Six cables rise through the hollow first joint of a robot arm, and a fixed sleeve must keep them from the turning gears and the gear grease from them. It stands in a 55 mm bore through a 22 mm deck and goes in from below. A grease sump, 79 mm across and 3 mm deep, is sunk into the deck's top round the bore, which is therefore 19 mm long. Above the deck's underside, a gear of 60 mm bore turns round it, and a 55 mm lip seal, from 139 to 147 mm up, rubs on it at up to 197 degrees a second. Bought plastic bushes line both ends for the cables: each is 48.6 mm outside with a 57 mm flange, and has spring fingers whose barbs, 50 mm across, catch 11 mm in from the end. We make 1,000 robots a year, with one sleeve in each.

Between the bushes' 48.6 mm and the seal's 55 mm there is room for a 3 mm wall, so the bore is 49 mm. The part is turned from C45 tube, and its seat and seal track are ground. At 197 degrees a second the lip rubs at only 0.1 m/s, so the track needs no hardening.

The lower 21 mm is 55.06 mm across, and 19 mm of it presses into the deck, which also keeps the grease in; the rest stands in the sump. Above it the tube is 54.92 mm, so that it slides up through the bore until the press fit begins. A 60 mm collar, 5 mm thick, then stops it against the deck.

The top stands 150 mm above the deck's underside, just past the seal, and its last 4 mm taper so that they spread the lip and do not cut it. Inside, 11 mm from each end, a groove of 50.4 mm diameter and 4 mm width takes the bush's barbs. It still leaves over 2 mm of wall.

The model, in OpenSCAD:

```openscad
// Guard tube.

$fn = 96;

LEAD_IN = 0.5;
SLIP = 0.04;
PRESS = 0.06;
DECK_UNDER = 112;
DECK_Z = 134;
GUARD = 55;
GUARD_BORE = 49;
GUARD_COLLAR = 60;
GUARD_TOP = 262;
BUSH_LONG = 15;  // lines each end of the guard tube
// fingers of the bush: they snap into a groove in the tube's bore
FINGERS_AT = 11;
FINGERS_GROOVE = 50.4;

DECK_THICK = DECK_Z - DECK_UNDER;
GUARD_LONG = GUARD_TOP - DECK_UNDER;
GUARD_LOW = -5;
GUARD_SEAT_R = (GUARD + PRESS) / 2;
GUARD_TRACK_R = (GUARD - 2 * SLIP) / 2;

module blank() {
    rotate_extrude()
        polygon([
            // outside
            [GUARD_COLLAR / 2 - LEAD_IN, GUARD_LOW],
            [GUARD_COLLAR / 2, GUARD_LOW + LEAD_IN],
            [GUARD_COLLAR / 2, 0],
            [GUARD_SEAT_R, 0],
            [GUARD_SEAT_R, DECK_THICK - 1],
            [GUARD_TRACK_R, DECK_THICK],
            [GUARD_TRACK_R, GUARD_LONG - 4],
            [GUARD_TRACK_R - 1.8, GUARD_LONG],
            // inside
            [GUARD_BORE / 2 + LEAD_IN, GUARD_LONG],
            [GUARD_BORE / 2, GUARD_LONG - LEAD_IN],
            [GUARD_BORE / 2, GUARD_LOW + LEAD_IN],
            [GUARD_BORE / 2 + LEAD_IN, GUARD_LOW]
        ]);
}

module groove(z) {
    translate([0, 0, z])
        cylinder(h = BUSH_LONG - FINGERS_AT, d = FINGERS_GROOVE);
}

difference() {
    blank();
    groove(GUARD_LONG - BUSH_LONG);
    groove(GUARD_LOW + FINGERS_AT);
}
```
